We need the sheet that repeats through the 20 mm stator stack of a five-phase stepping motor with 0.72° steps. All positions are from the shaft axis.

The rotor inside is 34.88 mm across with 50 teeth and runs with 0.06 mm of gap. Ten coils stand 36° apart, the first at 0°, and facing coils form one phase. Each coil is 5.1 mm high radially and 3.3 mm thick, over 0.9 mm of insulation. Four M3 screws pass on a 61 mm circle at 60° and every 90° on.

The stack is the motor's outer wall, flush with 60 mm square brackets. M4 mounting screws at ±25 mm need room for 9 mm washers at the corners. The sheets must hold together and be earthed through one another. At 1,000 r/min the field alternates at 833 Hz. Quantity: 780,000 a year.

At 833 Hz thick iron would heat, so the sheet is 0.5 mm silicon steel, M400-50A. Only a progressive die suits 780,000 a year.

The pole spacing of 36° is exactly five rotor teeth. If every pole's teeth were centred, all phases would pull at the same angle. The groups of four teeth are therefore shifted by 4, 2, 0, −2 and −4 steps, the same on facing poles.

Gaps between teeth are 1.35 mm wide and 0.8 mm deep, with 25° flanks, so each tooth widens toward its root and saturates later. Four tips make 3.4 mm; the pole neck is 4.4 mm. The yoke keeps 2.75 mm at the flats, more than half a neck.

Notched corners clear the mounting screws. Four 2 mm pegs, half-sheared 0.25 mm high, lock each sheet to the next, and their bare flanks carry the earth. A small notch in one edge shows which way the stack lies.

The part in build123d (millimetres):

```python
"""Stator lamination."""

import functools
import math
from build123d import *

FRAME = 60
FLAT_W = 37  # the flats between the corner notches
NOTCH = 21.3  # the notches' inner corner, from both centre lines
BLEND = 2.5
M3_CLEAR = 3.4
TIE_CIRCLE = 61
TIE_ANGLE = 60  # one beside each notch, like a pinwheel
SHEET = 0.5
PEG_D, PEG_H = 2, 0.25  # half-sheared pegs interlock the sheets; their bare flanks earth each sheet to the next
PEG_PRESS = 0.02
STATOR_PEG_ANGLE = 30  # on the tie screws' circle
BORE_D = 35
ROTOR_TEETH = 50
TOOTH_PITCH = 360 / ROTOR_TEETH
TOOTH_GAP, TOOTH_H, TOOTH_FLANK = 1.35, 0.8, 25  # the teeth widen toward their roots, which saturate later
POLES, PHASES = 10, 5
POLE_PITCH = 360 / POLES
POLE_0 = 180
POLE_TEETH = 4
POLE_SHIFT = (4, 2, 0, -2, -4)  # each phase's teeth off their pole's centre, in full steps: 72 electrical degrees from pole to pole, all round
STEP = TOOTH_PITCH / (2 * PHASES)
POLE_W = 4.4
SHOE_BACK = 19.6
SHOE_TIP = 19.2
YOKE_D = 54.5
PUNCH_R = SHEET / 2
MARK_D = 1.5  # a notch in the edge at -Y that shows which way the stack lies
MARK_X = 8
BASE = (Align.CENTER, Align.CENTER, Align.MIN)


def polar(radius, angle):
    return radius * math.cos(math.radians(angle)), radius * math.sin(math.radians(angle))


def spun(point, angle):
    return tuple(Vector(point).rotate(Axis.Z, angle))[:2]


OUTLINE_POINTS = [spun(p, 90 * k) for k in range(4) for p in ((FRAME / 2, FLAT_W / 2), (NOTCH, NOTCH), (FLAT_W / 2, FRAME / 2))]
TIE_POINTS = [polar(TIE_CIRCLE / 2, TIE_ANGLE + 90 * k) for k in range(4)]
STATOR_PEGS = [polar(TIE_CIRCLE / 2, STATOR_PEG_ANGLE + 90 * k) for k in range(4)]
POLE_ANGLES = [POLE_0 + POLE_PITCH * k for k in range(POLES)]


def body_outline(z=0):
    """The square with its four corners notched for the mounting screws."""
    with BuildSketch(Plane.XY.offset(z)) as outline:
        Polygon(*OUTLINE_POINTS, align=None)
        fillet(outline.vertices(), BLEND)
    return outline.sketch


def pole_teeth(k):
    """The angles of the teeth of pole k."""
    return [POLE_ANGLES[k] + POLE_SHIFT[k % PHASES] * STEP + (t - (POLE_TEETH - 1) / 2) * TOOTH_PITCH for t in range(POLE_TEETH)]


def gap_points(radius, way, angle):
    """The gap between two teeth whose tips lie on radius, and whose roots lie outward (way 1) or inward (-1): the punch's four corners."""
    return [spun((radius + way * depth, side * way * (TOOTH_GAP / 2 - depth * math.tan(math.radians(TOOTH_FLANK)))), angle) for depth, side in ((-SHEET, -1), (TOOTH_H, -1), (TOOTH_H, 1), (-SHEET, 1))]


def tooth_gaps(radius, way, angles):
    with BuildSketch() as gap:
        Polygon(*gap_points(radius, way, 0), align=None)
        fillet(gap.vertices(), PUNCH_R)
    return [Rot(0, 0, a) * gap.face() for a in angles]


def slot_points(k, reach):
    """The slot that follows pole k, from the radius reach inside the bore: mouth, shoes, pole flanks and the middle of the yoke."""
    half_tooth = TOOTH_PITCH / 2 - math.degrees(TOOTH_GAP / BORE_D)
    flank = math.sqrt(YOKE_D**2 - POLE_W**2) / 2
    sides = []
    for pole, edge, way in ((POLE_ANGLES[k], pole_teeth(k)[-1] + half_tooth, 1), (POLE_ANGLES[k] + POLE_PITCH, pole_teeth((k + 1) % POLES)[0] - half_tooth, -1)):
        sides.append([polar(reach, edge), polar(SHOE_TIP, edge), *[spun((r, way * POLE_W / 2), pole) for r in (SHOE_BACK, flank)]])
    return [*sides[0], polar(YOKE_D / 2, POLE_ANGLES[k] + POLE_PITCH / 2), *reversed(sides[1])]


GAP_ANGLES = [a + TOOTH_PITCH / 2 for k in range(POLES) for a in pole_teeth(k)[:-1]]


def interlocked(outline, pegs):
    """A sheet with a peg above and a pit below at each of the points."""
    with BuildPart() as sheet:
        extrude(outline, amount=SHEET)
        with Locations(*pegs):
            Cylinder((PEG_D - PEG_PRESS) / 2, PEG_H, align=BASE, mode=Mode.SUBTRACT)
            with Locations((0, 0, SHEET)):
                Cylinder(PEG_D / 2, PEG_H, align=BASE)
    return sheet.part


@functools.cache
def stator_outline():
    with BuildSketch() as outline:
        add(body_outline())
        Circle(BORE_D / 2, mode=Mode.SUBTRACT)
        with BuildLine() as slots:
            for k in range(POLES):
                p = slot_points(k, BORE_D / 2 - 1)
                ThreePointArc(*p[3:6])
                Polyline(*p[5:], *p[:4])
        add([Face(w) for w in Wire.combine(slots.edges())], mode=Mode.SUBTRACT)
        fillet([v for v in outline.vertices() if BORE_D / 2 + 0.1 < Vector(v).length < YOKE_D / 2 + 0.1], PUNCH_R)
        add(tooth_gaps(BORE_D / 2, 1, GAP_ANGLES), mode=Mode.SUBTRACT)
        with Locations(*TIE_POINTS):
            Circle(M3_CLEAR / 2, mode=Mode.SUBTRACT)
        with Locations((MARK_X, -FRAME / 2)):
            Circle(MARK_D / 2, mode=Mode.SUBTRACT)
    return outline.sketch


@functools.cache
def make_stator_lamination():
    return interlocked(stator_outline(), STATOR_PEGS)


result = make_stator_lamination()
```
